The rear wheels of a walk-behind lifter are steered by a tiller directly above them. Needed: the upright shaft between the two, 150 a year. Heights are in mm above the floor.

- Side guidance: two plain bushes, 35 bore, 20 long, centred at 293 and 754.
- Wheels: their axle block has a 35 bore from 160 to 247, and takes a 10 mm cross pin at 200. The axle itself crosses below, up to 138.
- Tiller: hub with a 35 bore from 772 to 812, cross pin of 10 mm at 798.
- The axle's weight, up to 5 kN, goes through a separate thrust bearing into a load cell that measures it. The shaft must not carry any of it.
- Side load: 1.5 kN at floor level, any direction.
- Wet floors and road dirt.

If the shaft hung on a shoulder, part of the axle load would bypass the cell. So it is one plain diameter that can slide in both bushes, with no collar or groove.

It is turned from C45 bar and ground to 34.92 mm, 0.08 under the bushes. The side load bends it most at the lower bush: 1.5 kN × 0.293 m = 440 N m. Over 4,180 mm³ that is 105 MPa, about a third of the steel's yield.

The shaft runs from 160 to 812 mm, 652 long. It fills both hubs and stops 22 above the axle. Two 10 mm cross holes are reamed for the pins that carry steering torque; both lie inside hubs, away from the bushes. The ends have 1 mm chamfers to enter the bushes, and zinc keeps off rust.

The model, in build123d:

```python
"""Steering shaft."""

import math
from build123d import *

STEER_D, STEER_Z0, STEER_TOP = 35, 160, 812
BLOCK_PIN_Z, HUB_PIN_Z = 200, 798
STEER_PLAY = 0.08
DOWEL_D = 10
UP = (Align.CENTER, Align.CENTER, Align.MIN)
CUT = Mode.SUBTRACT


def tan(angle):
    return math.tan(math.radians(angle))


NEAR = Rot(90, 0, 0)
DOWN = Rot(180, 0, 0)


def barrel_of(diameter, z0, z1, mode=Mode.ADD):
    with Locations((0, 0, z0)):
        Cylinder(diameter / 2, z1 - z0, align=UP, mode=mode)


def drilled(places, diameter, depth, point=False):
    """Holes that go down from each place; a blind one ends in the drill's point."""
    with Locations(*places):
        barrel_of(diameter, -depth, 0, CUT)
        if point:
            with Locations(Pos(0, 0, -depth) * DOWN):
                Cone(diameter / 2, 0, diameter / 2 / tan(59), align=UP, mode=CUT)


def cross_way(span, z):
    return Pos(0, -span / 2, z) * NEAR


def cross_hole(z, diameter, span):
    drilled([cross_way(span, z)], diameter, span)


with BuildPart() as shaft:
    barrel_of(STEER_D - STEER_PLAY, STEER_Z0, STEER_TOP)
    chamfer(shaft.edges().filter_by(GeomType.CIRCLE), 1)
    for z in (BLOCK_PIN_Z, HUB_PIN_Z):
        cross_hole(z, DOWEL_D, STEER_D)

result = shaft.part
```
